All lines of a robot arm plug into a flat steel panel on its cast base. Behind the panel is an opening into the base, and water from cleaning must not get in. Design the seal between panel and casting.

- Panel: 210 × 112 mm, 3 mm thick, corners rounded by 8 mm.
- Opening, centred behind it: 164 × 76 mm, corners rounded by 12 mm.
- Six M5 screws, measured from the centre: 92 mm to each side and in the middle, 48 mm above and below.
- The casting's face is left as cast and painted, so it is not quite flat. Its ends are rounded off: it is about 209 mm long at the panel's lower edge and 197 mm at the upper.
- The panel comes off for service. IP65.
- 400 a year.

An as-cast face needs a seal that follows small hollows under light pressure, which a thin hard gasket would not do. I choose closed-cell foam, 3 mm thick and screwed down to 2 mm. That leaves it springy enough for the panel to be taken off and refitted.

The outside matches the panel, and the window matches the opening. This gives the widest land available: 18 mm above and below, and 23 mm at the ends, of which 18 to 22 mm beside the window bear on the casting before its face rounds off. The foam then supports the panel right up to the opening, and no ledge collects water.

The screws pass through the land in 10.5 mm holes. Their centres are at least 10 mm from the window, so foam lies on the wet and the dry side of each screw. In plain 5.5 mm holes nothing stops the screws at 2 mm: tightened firmly, they crush the foam around them and bow the panel. The wider holes leave room for a stop: two plain M5 washers, 10 mm across and 1 mm thick, on each screw between panel and casting. At least 4.75 mm of foam remains between hole and window, and 2.75 mm between hole and outer edge.

Laser cutting from sheet gives the outline, window and holes in one pass, with no cutting die to pay for.

CAD program (CadQuery, mm):

```python
"""Panel gasket."""

import cadquery as cq


def row(pitch, count, middle=0):
    return [middle + pitch * (k - (count - 1) / 2) for k in range(count)]


PANEL = (210, 112)
GASKET_T = 3
PANEL_SCREWS = [(x, y) for x in row(92, 3) for y in row(96, 2)]
STOP_HOLE = 10.5  # round two plain M5 washers, 10 across and 1 thick, which stop each screw at 2 mm of foam
PANEL_WINDOW = (164, 76)

window = (
    cq.Workplane("XY")
    .box(*PANEL_WINDOW, GASKET_T, centered=(True, True, False))
    .edges("|Z")
    .fillet(12)
)

gasket = (
    cq.Workplane("XY")
    .box(*PANEL, GASKET_T, centered=(True, True, False))
    .edges("|Z")
    .fillet(8)
    .faces(">Z")
    .workplane(origin=(0, 0, 0))
    .pushPoints(PANEL_SCREWS)
    .hole(STOP_HOLE)
    .cut(window)
)

result = gasket
```
